A 5 W laser diode sits in a brass barrel, and this part cools it and forms the core of the laser head. The datum is the centre of its lower face.

- Barrel: 11.96 mm in diameter, entering 20 mm from below, with a 14 mm collar under the face. It must be fixed, yet replaceable once the sleeve is off.
- Around the part: a square sleeve, 40.6 mm inside.
- Fan: 40 mm square, underside at height 70, on M3 studs on a 32 mm square. It blows down. The diode's thin leads cross beneath it.
- Shield below: M3 screws on the same 32 mm square, entering 10 mm at most.
- Height slide: two M3 screws through the sleeve's back, on the centreline at heights 26 and 54, reaching 9 mm in. They carry the head, with a 20 N push on it.

Heat is 8.5 W. Keep the part within 25 K of the air. 20,000 a year.

The air runs straight down, so the fins can run the same way, and the whole part is one extrusion of aluminium 6063, sawn to 67 mm. That leaves 3 mm under the fan for the diode's leads.

An 18 mm square core holds the barrel in a 12 mm reamed bore. From it stand 1.5 mm fins, 10.7 mm long. Twelve of them give 12 x 2 x 10.7 x 67 = 17,000 mm². At 30 W/m²K, 8.5 W warms them by about 16 K, which a test must confirm.

Four corner bosses, 7 mm across and tied to the core by 2 mm webs, are tapped M3 at both ends for fan and shield.

A 6 mm rib runs from front to back. At the back it reaches the sleeve and takes the slide's screws, so the head hangs on solid metal. Everything else stays at least 0.6 mm clear of the sleeve, which makes assembly easy. At the front the rib takes an M3 set screw that holds the barrel, 16 mm up, and is reached with the sleeve off.

CAD program (FreeCAD, mm):

```python
"""Heat sink. Its lower face, the brief's datum, lies at z = 36, so every z here is 36 more than the brief's height."""

from math import atan2, degrees, radians, sqrt, tan
import FreeCAD as App
import Part
from FreeCAD import Vector

SLIDE_SCREW_ZS = (62, 90)
HEAD = 43
HEAD_WALL = 1.2
HEAD_SCREWS = 32
SLEEVE_Z = 36
FAN_Z = 106
FAN_GAP = 3
SINK_W, SINK_TOP, SINK_CORE, FIN_T, FIN_PITCH, SINK_RIB, SINK_BOSS = 39.4, FAN_Z - FAN_GAP, 18, 1.5, 5, 6, 7
SINK_TAP = 10
SINK_DRILL = 12
GRUB_Z = 52
BARREL_D = 12

HEAD_CORNERS = [(x * HEAD_SCREWS / 2, y * HEAD_SCREWS / 2) for x in (-1, 1) for y in (-1, 1)]
HEAD_INSIDE = HEAD - 2 * HEAD_WALL
SINK_HOLES = [*[((x, y, z), (0, 0, way)) for x, y in HEAD_CORNERS for z, way in ((SLEEVE_Z, 1), (SINK_TOP, -1))],
              *[((0, HEAD_INSIDE / 2, z), (0, -1, 0)) for z in SLIDE_SCREW_ZS]]

SINK_H = SINK_TOP - SLEEVE_Z
UP = Vector(0, 0, 1)


def bar(width, depth, x=0, y=0, angle=0):
    """A bar of the sink's full height, centred on x, y and turned about the sink's axis"""
    box = Part.makeBox(width, depth, SINK_H, Vector(x - width / 2, y - depth / 2, SLEEVE_Z))
    return box.rotated(Vector(0, 0, 0), UP, angle)


def boss(x, y):
    """A screw boss, with its seam towards the sink's axis, inside the diagonal web"""
    at = Vector(x, y, SLEEVE_Z)
    return Part.makeCylinder(SINK_BOSS / 2, SINK_H, at).rotated(at, UP, degrees(atan2(-y, -x)))


result = bar(SINK_CORE, SINK_CORE).multiFuse([
    *[bar(SINK_W, FIN_T, y=i * FIN_PITCH) for i in (-1.5, -0.5, 0.5, 1.5)],
    *[bar(FIN_T, SINK_W, x=i * FIN_PITCH) for i in (-1.5, 1.5)],
    # only the back rib, which takes the slide's screws, touches the sleeve; the front one takes the set screw
    bar(SINK_RIB, (HEAD_INSIDE + SINK_W) / 2, y=(HEAD_INSIDE - SINK_W) / 4),
    bar(HEAD_SCREWS * sqrt(2), 2, angle=45),
    bar(HEAD_SCREWS * sqrt(2), 2, angle=-45),
    *[boss(x, y) for x, y in HEAD_CORNERS],
]).removeSplitter()
result = result.makeFillet(0.5, [e for e in result.Edges if e.BoundBox.ZLength > SINK_H / 2])
result = result.cut(Part.makeCylinder(BARREL_D / 2, SINK_H, Vector(0, 0, SLEEVE_Z)))

# A tapped hole with its drill point, going up from the origin
tapped_hole = Part.makeCylinder(3 / 2, SINK_TAP).multiFuse([
    Part.makeCylinder(2.5 / 2, SINK_DRILL - SINK_TAP, Vector(0, 0, SINK_TAP)),
    Part.makeCone(2.5 / 2, 0, 2.5 / 2 / tan(radians(70)), Vector(0, 0, SINK_DRILL)),
])

for at, way in SINK_HOLES:
    hole = tapped_hole.copy()
    hole.Placement = App.Placement(Vector(*at), App.Rotation(UP, Vector(*way)))
    result = result.cut(hole)

grub_hole = Part.makeCylinder(3 / 2, HEAD, Vector(0, 0, GRUB_Z), Vector(0, -1, 0))
result = result.cut(grub_hole)

Part.show(result)
```
